This cover closes the sloping front of a printer's base and carries its touchscreen; it fits between side walls whose inner faces are 388 mm apart and whose front edges lean back 26° over a height of 65 mm. Measured from the middle of the sloping outer face, each side wall has 3.4 mm holes 12 mm down and 8 mm up the slope, 9 mm behind the face; a frame rail stands 6 mm behind the upper front edge, and the bottom cover's M3 screws come up 120 mm either side of the middle, 12.7 mm behind the lower front edge. The screen, centred on the slope, has 84 × 55 mm glass, 4 mm thick, on a board with fixing holes at 92 × 48 mm, and at least 74 × 50 mm of glass must show; it takes fingertip pressure only, indoors, and 2,000 covers are made a year.

A wide, thin panel turned in on four sides is a folding job: 1 mm DC01, laser-cut and powder coated. Its face is 387.4 mm wide, 0.3 mm short of each side wall.

The top lip folds through 64° to lie level and stops 0.2 mm short of the rail. The lower flange folds through 116° and runs 18 mm back, far enough to take the bottom cover's screws. A tab at each end, 32 mm along the slope, lies against the side wall. Over their outsides the tabs measure 387.4 mm, like the face. At 388 mm, the whole space between the walls, 0.08 mm of powder on each would make them 388.16 mm, too wide to go in. Coated, they now measure 387.56 mm, which leaves 0.22 mm at each wall for its own powder and the tolerance of the folds; the screws draw walls and tabs together.

One millimetre of sheet holds only two turns of an M3 thread, so tabs and flange have 4.2 mm holes for clinch nuts. The lip is folded first, then the flange, then the tabs.

The window is 76 × 52 mm, so the glass overlaps it by 4 mm at the sides and 1.5 mm above and below. The screen's standoffs are welded to the back before coating, which keeps screw heads off the front.

CAD program (CadQuery, mm):

```python
"""Front cover. The sloped fascia with the screen's window, a lip on top, a flange below and a tab at each end.
Z is up and Y points to the rear; the middle of the sloping outer face is at (0, -326.85, 42.5)."""

import math
import cadquery as cq

SHEET, SHEET_R = 1, 1  # covers: thickness, inner bend radius
SHEET_BEND = SHEET + SHEET_R
RELIEF = 0.6  # how far a corner relief runs past a bend
CLINCH_HOLE = {3: 4.2, 4: 5.4}
WIDTH, FOOT_H, BASE_H = 390, 9, 65
BASE_Z = FOOT_H + SHEET
TOP_Z = BASE_Z + BASE_H
SIDE_X = WIDTH / 2
RAIL_FRONT = -305
SLOPE, SLOPE_TOP = 26, -311
SLOPE_FOOT = SLOPE_TOP - BASE_H * math.tan(math.radians(SLOPE))
FASCIA = cq.Plane(
    origin=(0, (SLOPE_TOP + SLOPE_FOOT) / 2, BASE_Z + BASE_H / 2),
    xDir=(1, 0, 0),
    normal=(0, -math.cos(math.radians(SLOPE)), math.sin(math.radians(SLOPE))),
)
WINDOW = (76, 52)
COVER_TAB, COVER_TAB_DEPTH = (-18, 14), 15  # along the slope and behind it
COVER_SCREWS = [FASCIA.toWorldCoords((0, v, -9)) for v in (-12, 8)]
RETURN_W = 18
BOTTOM_FRONT_SCREWS = [(x, -330) for x in (-120, 120)]

half = SIDE_X - SHEET - 0.3  # face and tabs stop short of the side walls, to leave room for the coating
tab_x = half - SHEET_BEND
v0, v1 = COVER_TAB

# lip, face and flange: one folded section across the whole width
top_back, foot_back = (SHEET * math.tan(math.radians(90 + way * SLOPE) / 2) for way in (-1, 1))
top_outer, foot_outer = (SLOPE_TOP, TOP_Z), (SLOPE_FOOT, BASE_Z)
top_inner = (SLOPE_TOP + top_back, TOP_Z - SHEET)
foot_inner = (SLOPE_FOOT + foot_back, BASE_Z + SHEET)
cover = (
    cq.Workplane("YZ")
    .polyline([
        (RAIL_FRONT - 0.2, TOP_Z), top_outer, foot_outer, (SLOPE_FOOT + RETURN_W, BASE_Z),
        (SLOPE_FOOT + RETURN_W, BASE_Z + SHEET), foot_inner, top_inner, (RAIL_FRONT - 0.2, TOP_Z - SHEET),
    ])
    .close()
    .extrude(half, both=True)
)
for (y, z), radius in ((top_inner, SHEET_R), (foot_inner, SHEET_R), (top_outer, SHEET_BEND), (foot_outer, SHEET_BEND)):
    cover = cover.edges(cq.selectors.NearestToPointSelector((0, y, z))).fillet(radius)

# window in the face, screw holes in the flange
window = cq.Workplane(FASCIA).placeSketch(cq.Sketch().rect(*WINDOW).vertices().fillet(1)).extrude(-SHEET)
flange_holes = (
    cq.Workplane("XY", origin=(0, 0, BASE_Z))
    .pushPoints(BOTTOM_FRONT_SCREWS)
    .circle(CLINCH_HOLE[3] / 2)
    .extrude(SHEET)
)

# room for the tabs and their corner reliefs
notch_x = tab_x - RELIEF
notches = (
    cq.Workplane(FASCIA)
    .pushPoints([(side * (notch_x + half) / 2, (v0 + v1) / 2) for side in (-1, 1)])
    .rect(half - notch_x, v1 - v0 + 2 * SHEET)
    .extrude(-SHEET)
)
cover = cover.cut(window).cut(flange_holes).cut(notches)

# tab with its bend, drawn across the slope: x and the depth behind the outer face
tab = (
    cq.Workplane(cq.Plane(FASCIA.toWorldCoords((0, v0, 0)), (1, 0, 0), FASCIA.yDir))
    .moveTo(notch_x, 0)
    .lineTo(tab_x, 0)
    .tangentArcPoint((half, SHEET_BEND), relative=False)
    .lineTo(half, COVER_TAB_DEPTH)
    .lineTo(half - SHEET, COVER_TAB_DEPTH)
    .lineTo(half - SHEET, SHEET_BEND)
    .tangentArcPoint((tab_x, SHEET), relative=False)
    .lineTo(notch_x, SHEET)
    .close()
    .extrude(v1 - v0)
    .faces(cq.selectors.DirectionMinMaxSelector(FASCIA.zDir, False))
    .edges("|X")
    .fillet(2)
)
tab_holes = (
    cq.Workplane("YZ")
    .pushPoints([(p.y, p.z) for p in COVER_SCREWS])
    .circle(CLINCH_HOLE[3] / 2)
    .extrude(SIDE_X, both=True)
)
cover = cover.union(tab).union(tab.mirror("YZ")).cut(tab_holes)

result = cover
```
